An exchangeable shaft end stands in a gearbox's hollow output shaft and carries the customer's pulley or coupling. Heights in mm from the gearbox's centre.

- Hollow shaft: its top is at 50. Its bore is 20 H6 from -73 to -52, where a shrink disc closes it onto this part.
- A bronze bush, bore 20, outside 24, stands from 33.5 to 48.5 in the mouth. It is also the stop for the depth. The mouth above it is 24 wide.
- The part is put in and taken out by hand from above.
- Customer's hub: bore for a 20 k6 shaft, 20 long, key 6 x 6 x 20. It stays above 53.
- Room above: up to 85.
- Load: 45 N m and 2 kN sideways at 63.25, turning.
- 6,000 a year, and spares. The end stands bare in the open.

Two fits share one 20 mm diameter: k6 above for the hub, and h6 below so that the part slides in by hand and the shrink disc can still grip it. I turn it from C45 bar, mill the keyway and grind both lengths between centres, which makes them run true to each other. For this both ends have 60° centre holes, drilled 2 mm and 4.25 mm across the cone. Plain 90° cones wouldn't do: they are 30° too wide for a 60° centre, which would touch them only with its tip.

A collar 23.5 mm across and 1.5 mm high lands on the bush and lies flush with the hollow shaft's top. Undercuts 0.3 mm deep on both sides of it give the grinding wheel its run-out.

The bending peaks about the bush's middle: 2,000 x 22.25 = 44.5 N m on 785 mm3, or 57 MPa. Torsion adds 29 MPa of shear, so C45 needs no hardening. The keyway is open at the end face, and the shaft ends at 76.5, with 22 mm of full diameter for the hub.

The part in build123d (millimetres):

```python
"""Stub shaft."""

from build123d import *

BEARING_FIT = 0.01
SEAT_FIT = 0.02
PUSH = 0.01
HOLLOW_END = 50
STUB_COLLAR = (23.5, 1.5)
DISC_RING = (-73, -62.5)
STUB_D, STUB_END, STUB_NECK = 20, 76.5, 3      # shaft end 20 k6
STUB_KEY = (6, 20, 3.5)
CENTRE_HOLE = (2, 4.25)      # for grinding between 60° centres: drill, and width across the cone


def outline(corners):
    """A face through corners (x, y) or (x, y, corner radius)."""
    with BuildSketch() as sketch:
        Polygon(*[corner[:2] for corner in corners], align=None)
        for x, y, radius in (corner for corner in corners if len(corner) > 2):
            fillet(sketch.vertices().sort_by_distance((x, y, 0))[0], radius)
    face = sketch.face()
    return face if face.normal_at().Z > 0 else -face


def section(corners):
    """Half a section through the z axis, from corners (radius, z)."""
    return Plane.XZ * outline(corners)


def key_outline(key, tight=SEAT_FIT):
    """A keyway, or with no interference its key."""
    with BuildSketch() as sketch:
        SlotOverall(key[1], key[0] - tight, rotation=90)
    return sketch.face()


def keyway_floor(key, shaft, middle):
    """The floor of a keyway on the +x side of a shaft along z."""
    return Plane((shaft / 2 - key[2], 0, middle), (0, 1, 0), (1, 0, 0))


def centre_hole(face, way):
    """Half a section of a 60° centre hole, from the drill's point out to the end face, which looks along way."""
    core, mouth = CENTRE_HOLE[0] / 2, CENTRE_HOLE[1] / 2
    cone = (mouth - core) * 3 ** 0.5
    drilled = cone + 2 * core
    return [(0, face - way * (drilled + core / 3 ** 0.5)), (core, face - way * drilled), (core, face - way * cone), (mouth, face)]


def stub_shaft_profile():
    """The shaft end is k6. Under its collar it is h6, and slides by hand through the bush into the bore that the shrink disc closes on it."""
    r, fit, collar, end = (STUB_D + BEARING_FIT) / 2, (STUB_D - PUSH) / 2, STUB_COLLAR[0] / 2, DISC_RING[0]
    neck, stop = HOLLOW_END + STUB_NECK, HOLLOW_END - STUB_COLLAR[1]
    return [*centre_hole(STUB_END, 1), (r - 1.2, STUB_END), (r, STUB_END - 1.2), (r, neck), (r - 0.3, neck), (r - 0.3, HOLLOW_END), (collar, HOLLOW_END),
            (collar, stop), (fit - 0.3, stop), (fit - 0.3, stop - 1.5), (fit, stop - 1.5), (fit, end + 1), (fit - 1, end), *centre_hole(end, -1)[::-1]]


width, length, _ = STUB_KEY
with BuildPart() as shaft:
    revolve(section(stub_shaft_profile()), Axis.Z)
    extrude(keyway_floor(STUB_KEY, STUB_D, STUB_END - length / 2 + 2) * key_outline((width, length + 8)), width, mode=Mode.SUBTRACT)      # open at the end

result = shaft.part
```
